Design the support under a trolley's folding platform. Datum is its hinge axis at the frame, with the platform lowered.

Each side hinges on a 5 mm rivet in a fork 16.2 mm wide, centred 126 from the middle. Behind the hinge, the frame's sleeve begins 11.6 away, and the support swings up 90 degrees there without touching it. 89 ahead of the hinge, a second pair of forks, also 16.2 wide on 5 mm rivets, joins it to the folding stand and stops under it. The platform lies on top and snaps round it; it is 300 wide and reaches 166 ahead, and wants holding near its front edge and along both sides.

Worst case is 300 N set down right at the front. Expect rain and wet shoes. Quantity: 100,000 a year.

The platform wants support at the front and both sides, and the forks take 16 mm. A flat U of 16 × 1 mm tube gives all of that in one piece: S355, draw-bent, drilled in a jig and powder coated.

The front bar lies 149 ahead of the hinge, just inside the platform's edge. With 300 N on it, each side bends at the stand's fork with at most 150 N × 60 mm = 9 N m, or 54 MPa. The rivet hole there runs crosswise through the middle of the tube's height, where bending hardly loads it.

The bends have a radius of 32, two diameters, which leaves 188 mm of straight front bar for the platform to snap onto. Behind the hinge the tube runs on by only 7.5. Its corner then sweeps a radius of 11 and clears the sleeve at 11.6 by 0.6. The holes are 5.3, so that they still take the rivets after coating.

CAD program (FreeCAD, mm):

```python
"""Carrier."""

import math

import FreeCAD as App
import Part
from FreeCAD import Vector

TUBE, TUBE_WALL = 16, 1
RIVET_HOLE = 5.2
COAT = 0.1  # what the powder takes off a hole in a tube
LEG_X = 126
CARRIER_L, BEND_R, STAND_PIVOT = 149, 32, 89  # from the hinge
EAR_R = 7.5


def carrier_path():
    bend_x, bend_y = LEG_X - BEND_R, -CARRIER_L + BEND_R
    mid = BEND_R * math.sqrt(0.5)
    left_top = Vector(-LEG_X, EAR_R, 0)
    left_leg = Vector(-LEG_X, bend_y, 0)
    left_mid = Vector(-bend_x - mid, bend_y - mid, 0)
    left_end = Vector(-bend_x, -CARRIER_L, 0)
    right_end = Vector(bend_x, -CARRIER_L, 0)
    right_mid = Vector(bend_x + mid, bend_y - mid, 0)
    right_leg = Vector(LEG_X, bend_y, 0)
    right_top = Vector(LEG_X, EAR_R, 0)
    return Part.Wire(
        [
            Part.LineSegment(left_top, left_leg).toShape(),
            Part.Arc(left_leg, left_mid, left_end).toShape(),
            Part.LineSegment(left_end, right_end).toShape(),
            Part.Arc(right_end, right_mid, right_leg).toShape(),
            Part.LineSegment(right_leg, right_top).toShape(),
        ]
    )


def sweep_circle(path, diameter):
    circle = Part.makeCircle(diameter / 2, Vector(-LEG_X, EAR_R, 0), Vector(0, -1, 0))
    return path.makePipeShell([Part.Wire([circle])], True, False)


THROUGH, TUBE_HOLE = LEG_X + TUBE, RIVET_HOLE + COAT
CARRIER_HOLES = [(0, 0), (-STAND_PIVOT, 0)]
path = carrier_path()
outside = TUBE
bore = TUBE - 2 * TUBE_WALL

tube = sweep_circle(path, outside).cut(sweep_circle(path, bore))
holes = [
    Part.makeCylinder(TUBE_HOLE / 2, 2 * THROUGH, Vector(-THROUGH, y, z), Vector(1, 0, 0))
    for y, z in CARRIER_HOLES
]

result = tube.cut(holes)
Part.show(result)
```
